Hold one end cap of an upright 10 kV fuse-link and carry its 36 A, in such a way that the fuse can be pulled out forward and replaced without loosening anything. The cap is 45 mm in diameter and 33 mm long, and its axis stands 40 mm in front of a flat bar 40 mm wide, where an M12 bolt with a 29 mm washer and 10.5 mm of head and washer in all enters the insulator behind, level with the cap's middle. On the lorry, braking at 0.8 g can pull the 2.3 kg fuse forward with 2.3 x 0.8 x 9.81 / 2 = 9 N at each end; 240 holders are needed a year.

Two sprung jaws and their base are one strip of phosphor bronze, 30 mm wide and 1.5 mm thick, so the current crosses no joint between jaw and base. The jaws share 2 x 30 x 1.5 = 90 mm², or 0.4 A/mm², and silver keeps the contact's resistance low.

Each jaw follows the cap from 30° behind its widest point to 20° in front of it. The mouth is thus only 40.4 mm wide and holds a 45 mm cap against the pull of braking. Lips flare to 51.5 mm to lead a new fuse in.

Formed 1.5° inward to press on the cap, each jaw is 2.3 + 1.3 = 3.6 mm off its free shape as the cap passes. Over its 50 mm that bends it to about 3 x 110,000 x 1.5 x 3.6 / (2 x 50²) = 360 MPa, which soft copper wouldn't spring back from.

The base has 30 mm of flat for the 29 mm washer. The blank is laser-cut and bent round a former.

The part in FreeCAD (millimetres):

```python
"""Fuse clip. Two sprung jaws, drawn as they sit round a DIN 43625 cap of 45; their free shape is bent 1.5 degrees further inward. The base lies on y = 0."""

import math
import FreeCAD as App
import Part
from FreeCAD import Vector

CLEAR = {4: 4.5, 6: 6.6, 8: 9, 10: 11, 12: 13.5, 16: 17.5}
FUSE_CAP_D = 45
FUSE_AXIS = 40
CLIP_W = 30
CLIP_T = 1.5
CLIP_WRAP, CLIP_FLANKS, CLIP_LIP = (30, 20), (13.5, 14.5), 12  # degrees round the cap, and lengths: toward the base, toward the mouth


def rounded(points, radii):
    """The edges of an open path through points, with a radius for each bend."""
    edges = []
    start = points[0]
    for a, p, b, r in zip(points, points[1:], points[2:], radii):
        u, v = (a - p).normalize(), (b - p).normalize()
        angle = u.getAngle(v) / 2
        first, last = p + u * (r / math.tan(angle)), p + v * (r / math.tan(angle))
        middle = p + (u + v).normalize() * (r / math.sin(angle) - r)
        edges.append(Part.LineSegment(start, first).toShape())
        edges.append(Part.Arc(first, middle, last).toShape())
        start = last
    edges.append(Part.LineSegment(start, points[-1]).toShape())
    return edges


def strip(points, t, radii):
    """The section of bent sheet: points run along one face, the metal lies to their left, radii are the inside radii, one for each bend."""
    near = [Vector(*p) for p in points]
    ways = [(b - a).normalize() for a, b in zip(near, near[1:])]
    lefts = [Vector(-way.y, way.x, 0) for way in ways]
    far = [p + (a + b) * (t / (1 + a.dot(b))) for p, a, b in zip(near, lefts[:1] + lefts, lefts + lefts[-1:])]
    near_radii, far_radii = [], []
    for a, b, r in zip(ways, ways[1:], radii):
        to_left = a.cross(b).z > 0
        near_radii.append(r + t if to_left else r)
        far_radii.append(r if to_left else r + t)
    edges = rounded(near, near_radii)
    edges.append(Part.LineSegment(near[-1], far[-1]).toShape())
    edges += rounded(far[::-1], far_radii[::-1])
    edges.append(Part.LineSegment(far[0], near[0]).toShape())
    return Part.Face(Part.Wire(edges))


def polar(r, degrees):
    return Vector(r * math.cos(math.radians(degrees)), r * math.sin(math.radians(degrees)), 0)


under, over = CLIP_WRAP
knee = Vector(0, FUSE_AXIS, 0) + polar(FUSE_CAP_D / 2 / math.cos(math.radians(under + over) / 2), (over - under) / 2)
root, mouth = knee - polar(CLIP_FLANKS[0], 90 - under), knee + polar(CLIP_FLANKS[1], 90 + over)
half = [(root.x, CLIP_T)] + [(p.x, p.y) for p in (root, knee, mouth, mouth + polar(CLIP_LIP, 60))]
radii = [3, 3, FUSE_CAP_D / 2, 3]
section = strip(half[::-1] + [(-x, y) for x, y in half], CLIP_T, radii[::-1] + radii)
part = section.translated(Vector(0, 0, -CLIP_W / 2)).extrude(Vector(0, 0, CLIP_W))
part = part.cut(Part.makeCylinder(CLEAR[12] / 2, CLIP_T, Vector(0, 0, 0), Vector(0, 1, 0)))

result = part
Part.show(result)
```
